- The top cover of a robot's body, around its turning neck. It is seen from above, wiped often and knocked by hands.
- Datum: the tops of four pillars with M4 threads, on a radius of 48 mm at 45 degrees to the front.
- Below, the body's skin ends at z −50.4 with an outside diameter of 263, and slopes inward at 41.5 degrees to the level. The cap carries that slope on, with an even, narrow gap.
- A flange of 72 mm diameter turns in the middle, from z −1 upward.
- A neck sleeve 118 mm across turns above: its edge is at z 4.2, and its floor inside at z 7.
- A 2.4 GHz aerial stands under the cap, 80 mm from the axis, with its top at z −25.
- 100 a year; no hard mould.

Metal would screen the aerial, and a hard mould is ruled out. So I vacuum form the cap in ABS with a 3.2 mm wall, and paint it. The shape widens steadily toward its foot, so it leaves a simple form freely.

The foot is 261 mm across at z −49.6, which leaves a seam of 0.8 mm to the skin. From there the cone continues at the same slope. A blend of 200 mm radius eases it into a flatter shoulder, and an 8 mm round leads to the level crown.

The crown rests on the pillars, so its top is at z 3.2, and the sleeve turns 1 mm above it. The flat is wide enough for four 4.5 mm holes on the 48 mm radius. Low button heads, 2.2 mm high, stay under the sleeve's floor and out of sight.

The middle opening is routed to 76 mm after forming, 2 mm clear of the turning flange all round.

The part in build123d (millimetres):

```python
"""Shoulder cap. Here z counts from the floor; the tops of the pillars, the brief's datum, lie at z 859."""

import math
from functools import cache
from build123d import *

WALL = 3.2  # ABS sheet as formed
SEAM = 0.8
BODY_R, BELLY_Z, FLANK_R = 277, 145, 1900  # the flank is one arc, widest at the belly
CREASE_Z = 775
SHOULDER_Z = 809
CREASE_R = 8
SHOULDER, SHOULDER_BLEND, CROWN_R = (87, 848), 200, 61  # end of the shoulder cone; flat top under the neck
TOP_Z = 789
PILLAR_R, PILLAR_L, CAP_HOLE = 48, 70, 76
CLEAR = {3: 3.4, 4: 4.5, 5: 5.5, 6: 6.6, 8: 9}
DOWN = (Align.CENTER, Align.CENTER, Align.MAX)
CUT = Mode.SUBTRACT


def sin(degrees):
    return math.sin(math.radians(degrees))


def cos(degrees):
    return math.cos(math.radians(degrees))


def polar(r, angles):
    """Points on a circle; the angles count from the robot's front toward +x."""
    return [(r * sin(a), -r * cos(a)) for a in angles]


def nearest(shapes, point):
    return min(shapes, key=lambda s: (s.center() - Vector(point)).length)


def bores(places, d, depth=None):
    """Holes in the part that is being built, down each place's -z; without a depth, through a thin wall."""
    with Locations(*places):
        Cylinder(d / 2, depth or 16, align=DOWN if depth else Align.CENTER, mode=CUT)


def flank(z, inset=0):
    """The body's radius at height z, below the crease."""
    return BODY_R - FLANK_R + math.sqrt((FLANK_R - inset) ** 2 - (z - BELLY_Z) ** 2)


CROWN_Z = TOP_Z + PILLAR_L + WALL
DIAGONALS = (45, 135, 225, 315)


@cache
def bell(inset=0):
    """Half section of the body, or of what lies that far inside it. It runs down to the floor."""
    crease = (flank(CREASE_Z), CREASE_Z)
    with BuildSketch() as section:
        with BuildLine():
            ThreePointArc((flank(0), 0), (BODY_R, BELLY_Z), crease)
            Polyline(crease, SHOULDER, (CROWN_R, CROWN_Z), (-20, CROWN_Z), (-20, 0), (flank(0), 0))
        make_face()
        for corner, r in ((crease, CREASE_R), (SHOULDER, SHOULDER_BLEND), ((CROWN_R, CROWN_Z), CREASE_R)):
            fillet(nearest(section.vertices(), corner), r)
        if inset:
            offset(amount=-inset, kind=Kind.INTERSECTION)
        split(bisect_by=Plane.YZ)
    *others, arc = section.edges().sort_by(lambda edge: edge.length * (edge.geom_type == GeomType.CIRCLE))
    return Face(Wire([*others, Edge.make_spline([arc @ (k / 16) for k in range(17)], [arc % 0, arc % 1])]))  # as a spline, since the arc's centre lies beyond the axis


def hull(inset, low, high, wall=None, section=bell):
    """The body between two heights: solid, or a wall of that thickness."""
    outside, inside = section(inset), wall and section(inset + wall)
    with BuildPart() as body:
        with BuildSketch(Plane.XZ):
            add(outside)
            if wall:
                add(inside, mode=CUT)
            with Locations((0, low)):
                Rectangle(2 * BODY_R, high - low, align=Align.MIN, mode=Mode.INTERSECT)
        revolve(axis=Axis.Z)
    return body.part.rotate(Axis.Z, 180)


@cache
def band(low, high):
    """The shell's wall between two level seams."""
    return hull(0, low + SEAM / 2, high - SEAM / 2, WALL)


with BuildPart() as cap:
    add(band(SHOULDER_Z, CROWN_Z + 10))
    bores([(0, 0, CROWN_Z)], CAP_HOLE)
    bores([(*p, CROWN_Z) for p in polar(PILLAR_R, DIAGONALS)], CLEAR[4])

result = cap.part
```
